Four of these reach out from the turning head of an engine stand to the engine's bolt holes, so we need 4,000 a year. One end is welded to a steel tube, 25.4 mm in diameter and 55 mm long, which stands square to the arm and takes the engine bolt. Take that tube's axis as zero. The other end is clamped flat against the head plate by one M12 bolt with a 30 mm washer on the arm. The mechanic must be able to set the bolt anywhere from 40 to 135 mm from zero and swing the arm about it; friction then holds it. The engine pulls or pushes up to 2.5 kN along the tube's axis, which bends the arm away from the plate. Settings are changed for every engine, with oily hands.

One slot gives both movements: the arm slides along the M12 bolt and swings about it. The slot is 13 mm wide and lets the bolt sit 36 to 150 mm from the tube.

Bending is worst with the bolt at the far end: 2.5 kN x 150 mm = 375 N m. The arm is 38.1 x 19.05 mm flat bar. Beside the slot 25.1 mm of width is left, so the stress is about 250 MPa, which calls for S355.

The bar is sawn and the rest milled. A half-round saddle of 25.7 mm diameter in the end locates the tube for welding, with 16.6 mm of metal between it and the slot. The far end is rounded to the bar's width, so it sweeps less room when it swings. The finish is black zinc, because paint would creep under the clamp.

CAD program (CadQuery, mm):

```python
"""Arm."""

import cadquery as cq

SLOT_W = 13
ARM_W, ARM_T, ARM_SLOT = 38.1, 19.05, (36, 150)
STANDOFF_D = 25.4
SADDLE_D = STANDOFF_D + 0.3

arm = (
    cq.Workplane("XY")
    .moveTo(0, -ARM_W / 2)
    .lineTo(ARM_SLOT[1], -ARM_W / 2)
    .threePointArc((ARM_SLOT[1] + ARM_W / 2, 0), (ARM_SLOT[1], ARM_W / 2))
    .lineTo(0, ARM_W / 2)
    .lineTo(0, SADDLE_D / 2)
    .threePointArc((SADDLE_D / 2, 0), (0, -SADDLE_D / 2))  # saddle for the stand-off
    .close()
    .extrude(ARM_T)
)

slot = (
    cq.Workplane("XY")
    .center(sum(ARM_SLOT) / 2, 0)
    .slot2D(ARM_SLOT[1] - ARM_SLOT[0] + SLOT_W, SLOT_W)
    .extrude(ARM_T)
)

result = arm.cut(slot)
```
